Finished film rolls are pushed by hand from a winding shaft onto a swinging arm. You are designing the arm's long middle part. It spans 1,268 mm, from inside an 18 mm thick flange, 5 mm from the hub's face, to the shoulder of a solid end piece, which reaches 147 mm further. Flange and end piece are joined on permanently and will be turned to suit your part. The rolls have card cores with a 76.2 mm bore, and they must slide freely even when the arm and the shaft are a few millimetres out of line. The load is up to 120 kg, and it may all hang at the outer end, 1,400 mm from the flange's face. Low weight helps, since the arm is swung by hand. Eighty a year.

The core's bore sets the outside and the load sets the wall. At 60 mm outside, a core has 16 mm of play, enough to pass a joint that is slightly out of line.

With an 8 mm wall the section modulus is 15,070 mm³. All 120 kg at the end gives 1,200 N x 1,400 mm = 1.68 kNm, or 111 MPa. S355 yields at about three times that, and it welds well to the flange and the end piece.

A 5 mm wall would also hold, at about 153 MPa, but it would sag more, and the arm has to meet a shaft. Solid bar would weigh about 28 kg against 13 kg for the tube, which is a lot to swing by hand.

So the part is plain tube, 60 x 8 mm, sawn square to 1,268 mm. It needs no other machining. The whole arm is chromed after welding, so that the card cores slide on it and it doesn't rust.

CAD program (CadQuery, mm):

```python
"""Swing tube."""

import cadquery as cq

POST_X = -2355
HUB_FLAT = 72
SWING_D = 60
SWING_WALL = 8
NOSE_X = -1010

length = NOSE_X - (POST_X + HUB_FLAT + 5)

result = (
    cq.Workplane("XY")
    .circle(SWING_D / 2)
    .circle(SWING_D / 2 - SWING_WALL)
    .extrude(length)
)
```
